Please design the magnetic core for the power inductors of a 20 kW solar inverter. Five identical inductors are used, two in boost stages at 32 kHz and three in the grid phases at 20 kHz, so we need 300,000 cores a year.

The winding is settled: 46 turns of three 2 mm enamelled wires in hand. It builds up 5 mm outside the core, 6 mm in the bore and 6 mm on each face. It carries 32 A of direct or 50 Hz current with ripple on top.

Wanted: at least 0.38 mH without current and 0.22 mH at 32 A.

The wound inductors lie on a common axis in a trough of 45 mm radius, spaced 52 mm centre to centre, and are potted in silicone. Air outside the inverter reaches 45 °C, and at full power it takes up some 340 W from the heat sink before it passes the trough.

Bias decides the material. With about 0.35 mH on average up to 32 A, a section of 507 mm² sees 0.35 mH × 32 A / (46 × 507 mm²) = 0.48 T. Power ferrite saturates below that. Pressed Fe-Si-Al powder of permeability 60 doesn't, and its spread-out gap needs no grinding.

A ring 74 outside, 45 in the bore and 35 high has a mean path of 187 mm. That gives 0.43 mH without current. At 32 A the field is 46 × 32 / 0.187 = 7.9 kA/m, where powder of the high-bias kind keeps 62 %: 0.27 mH. In the phases 32 A is the effective value, and the crest is 45 A. There the field is 11.1 kA/m and the powder keeps about 46 %, so the inductance dips to 0.20 mH twice in each 50 Hz cycle; the brief sets no figure for that point.

Wound, it is 84 across and 47 long, so it clears the trough by 3 and its neighbour by 5, and potting flows between. The bore keeps a 33 mm hole for the winding shuttle.

The edges are rounded 1.5 to spare the enamel, and epoxy paint insulates the ring after annealing.

CAD program (FreeCAD, mm):

```python
"""Inductor core. Fe-Si-Al powder of the high-bias kind, permeability 60; not plain iron. Its ripple loss is 13 W in a boost stage (32 kHz), 3 W in a phase (20 kHz)."""

import FreeCAD as App
import Part
from FreeCAD import Vector

INDUCTOR_CORE = (74, 45, 35)
CORE_EDGE = 1.5

outside, bore, high = INDUCTOR_CORE
base = Vector(0, 0, -high / 2)
ring = Part.makeCylinder(outside / 2, high, base).cut(Part.makeCylinder(bore / 2, high, base))
rims = [e for e in ring.Edges if isinstance(e.Curve, Part.Circle)]
ring = ring.makeFillet(CORE_EDGE, rims)

result = ring
Part.show(result)
```
